This panel closes the left or right side of a floor-standing switchgear cabinet, indoors, IP54. 200 a year.

Datum: the middle of the frame's side, which is 825 wide and 1,608 mm high.
- Stay within that outline.
- Frame pilot holes for 5.5 mm tapping screws: 392.5 to either side, at heights ±356 and ±692; also on the centre line at ±779.
- Spacer sleeves 6.5 mm long stand between panel and frame at every screw.
- A ring of 10 x 10 foam strip, its outer edge 36 mm inside the frame's outline, seals against the frame.
- A filter unit with a 150 mm square flange clips into a 125 mm square cut-out: 676 above the middle on the left side, and 676 below it on the right, where it holds a fan.
- An M6 earth stud is welded to the inside.

Both sides can use one part if it also fits upside down. I make the screw pattern symmetrical about both centre lines, and the one cut-out then lies high on the left and low on the right. Only the place where the stud is welded on differs.

It is 1.5 mm DC01 sheet, which takes the welded stud, laser cut with four folds. At 817 x 1,600 it stays 4 mm inside the frame's outline all round.

The folded lips stiffen the edges and hide the foam. They are 7 mm deep, while the outer face stands 6.5 + 1.5 = 8 mm off the frame. So the lips end 1 mm short, and the spacers alone set the foam's squeeze, from 10 to 6.5 mm. The lips stop short of each corner, which leaves a relief for folding.

Laser cutting leaves sharp edges, and hands lift the panel by its lips. So the edges of the lips and of the cut-out are broken by 0.3 mm before it is painted. Two get only 0.1 mm: the cut-out's front and rear edges on the inside. The filter unit's barbs hook 0.6 mm behind them, and a break of 0.3 mm would halve that. The unit is clipped in before the panel is hung, and then covers these edges.

The ten screw holes are 6 mm, for 5.5 mm screws. They lie outside the foam ring, so they need no seal of their own.

The part in build123d (millimetres):

```python
"""Side wall, as it hangs on the left: x runs to the back, y up. z = 0 is its outer face, 8 mm off the frame, and z runs inward."""

from build123d import *

EDGE_BREAK = 0.3  # for the cut edges that a hand meets
BARB_EDGE_BREAK = 0.1  # where the filter unit's barbs hook behind the sheet
THROUGH = (-2000, 2000)
LEFT, RIGHT, FRONT, BACK, DOWN, UP = (Vector(v) for v in ((-1, 0, 0), (1, 0, 0), (0, -1, 0), (0, 1, 0), (0, 0, -1), (0, 0, 1)))
DEPTH = 825
HEIGHT = 1608
SHEET = 1.5
PROFILE = 50
CLEAR = 6
WALL_LIP = 7
WALL_INSET = 4
WALL_SCREW_IN, WALL_SCREW_Z = 20, (-692, -356, 356, 692)  # the lowest row mirrors the highest
MEMBER_SCREW_IN = PROFILE / 2
DEPTH_SCREWS = (0,)
VENT_CUT = 125
VENT_Z = 676
CUT = Mode.SUBTRACT


def about(half, middle=0):
    return middle - half, middle + half


def pad(sketch, span, plane=Plane.XY, mode=Mode.ADD, taper=0):
    """Extrudes a sketch, laid on the plane, from the first height above it to the second."""
    body = extrude(sketch, abs(span[1] - span[0]), dir=UP, taper=taper, mode=Mode.PRIVATE)
    add(plane.offset(span[0]) * (body if span[1] > span[0] else body.mirror()), mode=mode)


def circles(points, d):
    with BuildSketch() as s, Locations(*points):
        Circle(d / 2)
    return s.sketch


def rectangles(points, size, radius=0):
    with BuildSketch() as s, Locations(*points):
        RectangleRounded(*size[:2], radius) if radius else Rectangle(*size[:2])
    return s.sketch


def holes(points, d, plane=Plane.XY, span=THROUGH):
    pad(circles(points, d), span, plane, CUT)


def folded(points, thick, radius=None):
    """The section of bent sheet or bar: its outer skin runs through the points, turning left."""
    radius = radius or thick
    skin = [Vector(p) for p in points]
    normals = [(b - a).normalized().rotate(Axis.Z, 90) for a, b in zip(skin, skin[1:])]
    inner = [p + (m + n) * (thick / (1 + m.dot(n))) for p, m, n in zip(skin, normals[:1] + normals, normals + normals[-1:])]
    with BuildSketch() as s:
        Polygon(*skin, *inner[::-1], align=None)
        for corners, r in ((skin, radius + thick), (inner, radius)):
            fillet([s.vertices().sort_by_distance(p)[0] for p in corners[1:-1]], r)
    return s.sketch


def channel(width, lip, thick):
    return folded([(-width / 2, lip), (-width / 2, 0), (width / 2, 0), (width / 2, lip)], thick)


def strip(sketch, thick, length, plane=Plane.XY, dressed=False):
    """A length of folded sheet; dressed, its cut edges are broken."""
    with BuildPart(mode=Mode.PRIVATE) as p:
        pad(sketch, about(length / 2), plane)
        if dressed:
            cuts = p.faces().filter_by(lambda f: any(abs(e.length - thick) < 0.01 for e in f.edges()))
            chamfer(cuts.edges().filter_by(lambda e: abs(e.length - thick) > 0.01), EDGE_BREAK)
    add(p.part)


def tray(length, width, lip, thick, dressed=False):
    """Sheet on z = 0 with four edges folded up, and a relief at each corner."""
    strip(channel(length, lip, thick), thick, width - 4 * thick, Plane.XZ, dressed)
    strip(channel(width, lip, thick), thick, length - 4 * thick, Plane.YZ, dressed)


def wall_screws(width, in_members):
    return [(x, z) for x in about(width / 2 - WALL_SCREW_IN) for z in WALL_SCREW_Z] + [(x, z) for x in in_members for z in about(HEIGHT / 2 - MEMBER_SCREW_IN)]


SIDE_SCREWS = wall_screws(DEPTH, DEPTH_SCREWS)

# On the right it hangs upside down, with the fan low in it
with BuildPart() as p:
    tray(DEPTH - 2 * WALL_INSET, HEIGHT - 2 * WALL_INSET, WALL_LIP, SHEET, dressed=True)
    holes(SIDE_SCREWS, CLEAR)
    pad(rectangles([(0, VENT_Z)], (VENT_CUT, VENT_CUT)), THROUGH, mode=CUT)
    # Its edges are broken on the outer face, then on the inner one
    for side_break, span in ((EDGE_BREAK, (0, SHEET)), (BARB_EDGE_BREAK, (SHEET, 0))):
        pad(rectangles([(0, VENT_Z)], (VENT_CUT + 2 * side_break, VENT_CUT + 2 * EDGE_BREAK)), span, mode=CUT, taper=45)

result = p.part
```
